Design the clear front of a toy robot's eye. It glows red or amber from two small lamps behind it, and children will poke at it.

- It fills a round hole of 14 mm in a wall 2 mm thick, at the bottom of a dished eye.
- Behind the wall there is free room to a radius of 9.6 mm, where two bosses for the lamp board's screws stand.
- The lamp board's face lies 6 mm behind the wall's rear face. Keep 7 mm free above the board within 4 mm of the axis.
- A push from the front must not drive it out of place toward the viewer or leave a loose small part outside.
- Indoor use, 300,000 a year.

Polycarbonate is clear and tough enough for prodding fingers, and it moulds to a polished surface.

The lens goes in from behind. A flange of 17 mm, 1.2 mm thick, lies against the wall's rear face, so the lens can't come out forward; glue there holds it against a push inward. The body is 13.84 mm across, which leaves 0.16 mm in the hole.

The back is hollowed 10 mm wide at its mouth and 8 mm at its floor. That gives at least 7.2 mm over the board near the axis, and keeps the middle about 3 mm thick. In front a dome of 4 mm radius stands 2.7 mm proud of the wall, like a pupil, within a low ring whose two flanks meet in a blunt ridge of about 116 degrees. The gate sits on the flange's edge, out of sight.

The model, in CadQuery:

```python
"""Eye lens."""

import math
import cadquery as cq

LENS_D = 14


def polar(r, angle, centre=(0, 0)):
    return centre[0] + r * math.cos(math.radians(angle)), centre[1] + r * math.sin(math.radians(angle))


r = LENS_D / 2
lens = (
    cq.Workplane("XZ")
    .polyline([
        (0, 1.6), (4, 1.2), (5, -1.2), (r + 1.5, -1.2), (r + 1.5, 0), (r - 0.08, 0),
        (r - 0.08, 2.6), (r - 1, 3.2), (r - 2, 2.6), polar(4, 32, (0, 0.7)),
    ])
    .threePointArc(polar(4, 60, (0, 0.7)), (0, 4.7))
    .close()
    .revolve(360, (0, 0, 0), (0, 1, 0))
)

result = lens
```
